Seal the joint where dirty air passes from a robot vacuum's brush housing into its removable dust bin. The housing ends in a flat upright flange, 67 mm wide and 22 high, round an opening of 60 × 14 mm with 3 mm corners. The opening's middle is 10 mm below the flange's top edge. Facing it is the bin's wall with a like opening. That wall leans by 1 degree, so the gap grows from 2.0 mm at the top to 2.4 at the bottom. The bin is lifted straight up past the seal at every emptying and must go back in by its own weight and a light push. Suction is up to 1,200 Pa. One each, 200,000 a year.

Suction on the opening comes to only 1,200 Pa × 840 mm² = 1 N, so the seal needs to be soft, not strong. A stiff lip would hold the bin up. Foam follows the leaning wall and gives way as the bin slides down.

The sheet is 3 mm thick. In the gap it is squeezed by about a third at the top and a fifth at the bottom, so it touches all round.

The frame is 3 mm wide on every side: 66 × 20 mm outside, which just stays on the flange, and 60 × 14 mm inside, so no foam stands in the air stream to catch fluff. Its inner corners repeat the opening's 3 mm radius.

It is flat and of even thickness, so it is die cut from self-adhesive sheet and stuck to the flange. There it stays put when the bin leaves.

The model, in build123d:

```python
"""Inlet gasket."""

from build123d import *

ADD = Mode.ADD
CUT = Mode.SUBTRACT
DRAFT = 0.6  # degrees
THROAT_W = 60
THROAT_Z = (25, 39)
GASKET_W = 3
GASKET_T = 3


def outline(points, r=0):
    """A polygon whose corners (x, y) have the radius r, and (x, y, radius) their own."""
    if sum(a[0] * b[1] - a[1] * b[0] for a, b in zip(points, [*points[1:], points[0]])) < 0:
        points = points[::-1]
    face = Face(Wire.make_polygon([(p[0], p[1], 0) for p in points]))
    for p in points:
        if radius := p[2] if len(p) > 2 else r:
            face = face.fillet_2d(radius, [face.vertices().sort_by_distance((p[0], p[1], 0))[0]])
    return face


def rect(xs, ys, r=0):
    return outline([(xs[0], ys[0]), (xs[1], ys[0]), (xs[1], ys[1]), (xs[0], ys[1])], r)


def span(middle, size):
    return middle - size / 2, middle + size / 2


def prism(face, z0, z1, draft=DRAFT, on=Plane.XY):
    """The face, set at z0 and drawn to z1; it narrows on the way by the draft."""
    way = Vector(0, 0, z1 - z0)
    solid = Solid.extrude(face.moved(Location((0, 0, z0))), way)
    if draft:
        walls = [f for f in solid.faces() if abs(f.normal_at().Z) < 0.5]
        solid = solid.draft(walls, Plane((0, 0, z0), z_dir=way), draft)
    return solid.moved(on.location)


def pad(faces, z0, z1, mode=ADD, draft=DRAFT, on=Plane.XY):
    """A drafted extrusion of one face or several: a pad, or with CUT a pocket whose mouth is at z0."""
    add([prism(f, z0, z1, draft, on) for f in (faces if isinstance(faces, list) else [faces])], mode=mode)


w = THROAT_W
h = THROAT_Z[1] - THROAT_Z[0]
t = GASKET_T

with BuildPart() as frame:
    pad(rect(span(0, w + 2 * GASKET_W), span(0, h + 2 * GASKET_W), 3), 0, t, draft=0)
    pad(rect(span(0, w), span(0, h), 3), 0, t, CUT, 0)

result = frame.part
```
